Two M5 screws hold the foot of a rectangular aluminium tube to a hip frame. The tube's wall is only 2 mm thick, so the screws need something inside to pull on. That is this part.

- Tube inside: 26 mm wide, 16 mm deep, open at its lower end.
- Screws: on the centreline of one wide wall, 6 and 38 mm from the open end. They reach 6.15 mm past the wall's inner face.
- Two cable looms of 5 mm pass behind the part, side by side. Leave them 9 mm of the depth.

A tipping moment of 34 N m acts on the joint, in the plane of the two screws. The part goes in from the open end before the screws. Make 100 a year.

34 N m over the 32 mm between the screws pulls one of them with 1.06 kN. In the middle of a 2 mm wall that would dish the tube, so the part has to lead the pull out to its side walls. A plate 25 mm wide nearly fills the 26 mm inside and does that.

It is 6 mm thick, which matches the screws' reach and leaves 10 mm for the looms. Across one thread the section is (12 − 5) × 6 mm, so the pull bends it with 1,063 × 25 / 4 / 42 = 158 MPa. That suits 7075-T6, which also holds an M5 thread well in 6 mm.

The plate is 44 mm long, 6 mm past each screw, so its end lies flush with the tube's. A 19 × 20 mm window between the screws takes out about 6 g. It is milled from plate, tapped through, and tumbled so that no burr can cut a loom.

The model, in FreeCAD:

```python
"""Nut plate. Lies inside the tube's lower end, and leads the screws' pull to the tube's sides.
The origin is midway between the screws, 22 mm from the tube's open end, on the inner face of the screwed wall; y runs along the tube, z into it."""

import FreeCAD as App
import Part
from FreeCAD import Vector

LEFT, RIGHT = -1, 1
NUT_PLATE = (25, 44, 6)
NUT_PITCH = 32


def oblong(x0, x1, y0, y1, z0, z1, r):
    """A block with its upright edges rounded to radius r."""
    block = Part.makeBox(x1 - x0, y1 - y0, z1 - z0, Vector(x0, y0, z0))
    upright = [e for e in block.Edges if e.BoundBox.XLength < 0.001 and e.BoundBox.YLength < 0.001]
    return block.makeFillet(r, upright)


wide, long, thick = NUT_PLATE
plate = oblong(-wide / 2, wide / 2, -long / 2, long / 2, 0, thick, 2)
pocket = oblong(3 - wide / 2, wide / 2 - 3, 6 - NUT_PITCH / 2, NUT_PITCH / 2 - 6, 0, thick, 5)
plate = plate.cut(pocket)
for side in (LEFT, RIGHT):
    plate = plate.cut(Part.makeCylinder(5 / 2, thick, Vector(0, side * NUT_PITCH / 2, 0)))

result = plate.removeSplitter()
Part.show(result)
```
